This is the floor of a humanoid robot's chest frame, built 60 times a year, and its underside, centred on the waist axis, is the datum. Below it a waist flange takes four M5 screws at x and y = ±30 and sends leads and cooling air up through the middle; upright plates stand against its front and back at y = ±46 with M4 screws at x = ±15 and ±68, 4 mm up; M3 screws come from below at (±76, ±34) for the shells and from above at (±39, -2) and (±39, 38) for a battery cradle. The chest, arms and payload weigh 21 kg and tip it with 38 N m, and the shells leave 85.4 mm to either side at the underside.

Everything this floor needs is a flat outline and holes, so it is cut by laser from 8 mm 6061 plate, tapped and drilled in a jig and then tumbled. No milling is needed.

The upright plates decide the thickness: their M4 screws go into its edges, and 8 mm leaves 2 mm of metal above and below each thread. The eight edge threads are 9.5 mm deep. The plate is 168 x 92 mm, so its sides stay 1.4 mm inside the shells.

A 66 mm hole passes leads and air, and still leaves 6.7 mm to the waist screws' holes. Those four screws share the tipping moment at 38 / (2 × 0.06) = 320 N each. Two windows of 24 x 60 mm take out about 60 g. The eight M3 threads go right through, so they serve screws from either side.

The part in build123d (millimetres):

```python
"""Chest base."""

from build123d import *

PITCH = {2: 0.4, 2.5: 0.45, 3: 0.5, 4: 0.7, 5: 0.8, 6: 1.0}
CLEAR = {2: 2.4, 2.5: 2.9, 3: 3.4, 4: 4.5, 5: 5.5, 6: 6.6}
COUNTERBORE = {2: 4.4, 2.5: 5, 3: 6.2, 4: 8, 5: 9.5, 6: 11}
CHEST_BOLTS = [(30, 30), (-30, 30), (-30, -30), (30, -30)]
SHELL_FLOOR_SCREW = (76, 34)
FRAME_D = 46
BAR_T = 8
FRAME_THREAD = 9.5
FRAME_SCREWS = [(x * side, z) for side in (1, -1) for x, z in ((15, 4), (68, 4), (85, 262), (85, 310), (42, 320))]
CRADLE_SCREWS = [(39 * side, y) for side in (1, -1) for y in (-2, 38)]


def corners(x, y):
    return [(x, y), (-x, y), (-x, -y), (x, -y)]


def across_z(z):
    return Plane.XY.offset(z)


def outline(points):
    """A sketch through corners (u, v), or (u, v, radius) where they are rounded."""
    clockwise = sum(a[0] * b[1] - a[1] * b[0] for a, b in zip(points, [*points[1:], points[0]])) < 0
    with BuildSketch() as sketch:
        Polygon(*[p[:2] for p in (points[::-1] if clockwise else points)], align=None)
        for u, v, radius in (p for p in points if len(p) == 3):
            fillet(sketch.vertices().sort_by_distance((u, v, 0))[0], radius)
    return sketch.sketch


def discs(diameter, spots=((0, 0),)):
    with BuildSketch() as sketch:
        with Locations(*spots):
            Circle(diameter / 2)
    return sketch.sketch


def panel(u0, u1, v0, v1, radius=0):
    return outline([(u, v, radius) if radius else (u, v) for u, v in ((u0, v0), (u1, v0), (u1, v1), (u0, v1))])


def joined(*sketches, less=(), rounds=()):
    """Sketches as one, less others; rounds: (u, v, radius) near the corners that are rounded."""
    with BuildSketch() as sketch:
        add(sketches)
        for cut in less:
            add(cut, mode=Mode.SUBTRACT)
        for u, v, radius in rounds:
            fillet(sketch.vertices().sort_by_distance((u, v, 0))[0], radius)
    return sketch.sketch


def pad(sketch, across, start, end, mode=Mode.ADD):
    """Extrudes a sketch along x, y or z from start to end."""
    extrude(across(start) * sketch, amount=abs(end - start), dir=across(end).origin - across(start).origin, mode=mode)


def spun(profile):
    """A solid of revolution about z, through (diameter, z), or (diameter, z, chamfer), or (diameter, z, -radius)."""
    with BuildPart() as solid:
        with BuildSketch(Plane.XZ) as section:
            Polygon(*[(p[0] / 2, p[1]) for p in profile], align=None)
            for d, z, size in (p for p in profile if len(p) == 3):
                corner = section.vertices().sort_by_distance((d / 2, z, 0))[0]
                chamfer(corner, size) if size > 0 else fillet(corner, -size)
        revolve(axis=Axis.Z)
    return solid.part


def bore(steps, places, chamfered=0):
    """Stepped holes, (diameter, depth) from the mouth down, along -z of each place."""
    profile, top = [(0, 0)], 0
    for d, depth in steps:
        profile += [(d, -top), (d, -depth)]
        top = depth
    if chamfered:
        profile[1:2] = [(steps[0][0] + 2 * chamfered, 0), (steps[0][0], -chamfered)]
    tool = spun([*profile, (0, -top)])
    add([place * tool for place in places], mode=Mode.SUBTRACT)


def tap(thread, depth, places, through=False, pitches=3):
    """Tapped holes; a blind one is drilled some pitches deeper."""
    bore([(thread, depth)] + [(thread - PITCH[thread], depth + pitches * PITCH[thread])] * (not through), places)


def clear(thread, depth, places, sunk=0):
    """Clearance holes, counterbored by sunk."""
    bore([(COUNTERBORE[thread], sunk)] * bool(sunk) + [(CLEAR[thread], depth)], places)


def on(frame, spots, z=0, flip=False):
    """Places at spots of a frame's plane, facing its +z, or its -z if flipped."""
    return [frame * Pos(u, v, z) * Rot(180 * flip, 0, 0) for u, v in spots]


def on_y(y, spots, side):
    """Places at (x, z) in the plane at y, facing +y or -y."""
    return [facing((x, y, z), side * Y, X) for x, z in spots]


def facing(point, normal, x_dir=None):
    return Location(Plane(origin=point, z_dir=normal, x_dir=x_dir))


HERE = Location()
X = Vector(1, 0, 0)
Y = Vector(0, 1, 0)


def frame_screw_places(y, low, high):
    """The threads in the edges of a cross plate, for the screws between two heights."""
    return [place for side in (1, -1) for place in on_y(side * y, [spot for spot in FRAME_SCREWS if low < spot[1] < high], side)]


def base_plate_outline():
    windows = [panel(side * 44, side * 68, -30, 30, 6) for side in (1, -1)]
    return joined(panel(-84, 84, -FRAME_D, FRAME_D), less=[discs(66), *windows])


with BuildPart() as plate:
    pad(base_plate_outline(), across_z, 0, BAR_T)
    tap(4, FRAME_THREAD, frame_screw_places(FRAME_D, 0, BAR_T))
    clear(5, BAR_T, on(HERE, CHEST_BOLTS, BAR_T))
    tap(3, BAR_T, on(HERE, corners(*SHELL_FLOOR_SCREW) + CRADLE_SCREWS, BAR_T), through=True)

result = plate.part
```
